In a powered screwdriver, built 1,000 times a year, this part holds the output bearings and ties the gear ring to the housing, carrying 15 Nm and 200 N of push toward the rear. The datum is the inner face of the housing's 2 mm front wall, in a 33.5 mm bore. On a 14.3 mm radius the wall has six countersunk holes for M2.5 x 6 screws, every 60 degrees from 0, and three 2.53 mm holes at 30, 150 and 270 degrees for 2.5 x 12 mm dowels. Two bearings, 12 x 24 x 6 mm, with a 4 mm spacer between them, start 0.1 mm from the wall. The ring starts at 12 mm; it is 33.46 mm outside and 31.4 mm inside, with 3 mm cross holes at 15 mm, 20 degrees either side of each dowel, for pins 4 mm long. A rotor turns from 18.5 mm on.

Bearings and gear ring must share one axis, so I turn their seats in one piece of 6061 aluminium tube. The bearing seat is 24 H6. It ends in a shoulder 1.9 mm thick with a 21 mm bore, which touches only the outer ring and takes the 200 N.

The 5 mm foot, 33.46 mm across, gives the M2.5 screws about 4 mm of thread. Behind it a waist of 26 mm saves weight, and its far flank, 10.2 mm from the wall, stops the dowels so that 1.8 mm stands out. The waist's 1 mm wall carries 15 Nm at about 16 MPa of shear.

The ring stops on a collar at 12 mm and is centred by a 31.37 mm pilot, with 0.03 mm of play. Six 3 mm cross holes take its pins. They break into the bearing seat, but the 4 mm pins end about 0.6 mm short of the bearing. Every hole is drilled from outside, in a jig.

CAD program (build123d, mm):

```python
"""Bearing carrier. Front end of the cartridge: holds both bearings and pilots the ring gear; z = 0 lies on the housing's front wall."""

from math import cos, radians, sin
from build123d import *

LEAD_IN = 0.3  # chamfer on bores, spigots and shaft ends
EDGE = 0.2  # broken edge on small pieces
NOSE_Z = 25
FRONT_WALL_T = 2
BEARING_CARRIER_Z = NOSE_Z + FRONT_WALL_T
BEARING_CARRIER_L = 18
CARTRIDGE_D, CARTRIDGE_LEAD = 33.46, 0.5
FOOT_L, WAIST_D, RING_STOP_L = 5, 26, 12
SHOULDER_D = 21  # bears on the upper bearing's outer ring only
FIXING_R = 14.3
NOSE_SCREWS = 6
NOSE_SCREW_D = 2.5
DOWELS, DOWEL_ANGLE = 3, 30
DOWEL_L = 12
DOWEL_PROUD = 1.8
DOWEL_HOLE_D = 2.48
WAIST_END = DOWEL_L - DOWEL_PROUD  # the dowels stop on the waist's far flank
BEARING_OD = 24
BEARING_W = 6
BEARING_Z = BEARING_CARRIER_Z + 0.1  # sunk, so that the screws clamp the carrier and not the bearings
SPACER_L = 4
UPPER_BEARING_Z = BEARING_Z + BEARING_W + SPACER_L
SHOULDER_Z = UPPER_BEARING_Z + BEARING_W
RING_Z = BEARING_CARRIER_Z + RING_STOP_L
FRONT_SKIRT_BORE = 31.4
PILOT_PLAY = 0.03
SPRING_PIN_D = 3
SPRING_PIN_L = 4
RING_PIN_Z, RING_PIN_SPREAD = RING_Z + 3, 20  # three pairs


def polar(r, angle):
    return r * cos(radians(angle)), r * sin(radians(angle))


def half_section(*corners):
    """The half section of a round piece, from its (diameter, z) corners."""
    with BuildSketch(Plane.XZ) as section:
        Polygon(*[(d / 2, z) for d, z in corners], align=None)
    return section.sketch


def evenly(count, start=0):
    return [start + k * 360 / count for k in range(count)]


RING_PIN_ANGLES = [angle + way * RING_PIN_SPREAD for angle in evenly(DOWELS, DOWEL_ANGLE) for way in (-1, 1)]


def radial_plane(r, angle, z):
    """A plane at radius r that faces away from the axis."""
    return Plane(origin=(*polar(r, angle), z), x_dir=(*polar(1, angle + 90), 0), z_dir=(*polar(1, angle), 0))


top, shoulder, pilot_d = BEARING_CARRIER_L, SHOULDER_Z - BEARING_CARRIER_Z, FRONT_SKIRT_BORE - PILOT_PLAY
with BuildPart() as carrier:
    revolve(half_section(
        (BEARING_OD + 2 * LEAD_IN, 0), (CARTRIDGE_D - 2 * CARTRIDGE_LEAD, 0), (CARTRIDGE_D, CARTRIDGE_LEAD), (CARTRIDGE_D, FOOT_L),
        (WAIST_D, FOOT_L), (WAIST_D, WAIST_END), (CARTRIDGE_D, WAIST_END), (CARTRIDGE_D, RING_STOP_L), (pilot_d, RING_STOP_L),
        (pilot_d, top - LEAD_IN), (pilot_d - 2 * LEAD_IN, top), (SHOULDER_D, top), (SHOULDER_D, shoulder),
        (BEARING_OD, shoulder), (BEARING_OD, LEAD_IN)), Axis.Z)
    with Locations(Plane.XY.rotated((180, 0, 0))):
        with PolarLocations(FIXING_R, NOSE_SCREWS):
            CounterSinkHole(NOSE_SCREW_D / 2, NOSE_SCREW_D / 2 + EDGE, FOOT_L, 90)
        with PolarLocations(FIXING_R, DOWELS, -DOWEL_ANGLE):
            CounterSinkHole(DOWEL_HOLE_D / 2, DOWEL_HOLE_D / 2 + LEAD_IN, FOOT_L, 90)
    with Locations(*[radial_plane(pilot_d / 2, angle, RING_PIN_Z - BEARING_CARRIER_Z) for angle in RING_PIN_ANGLES]):
        CounterSinkHole(SPRING_PIN_D / 2, SPRING_PIN_D / 2 + EDGE, SPRING_PIN_L + 1, 90)

result = carrier.part
```
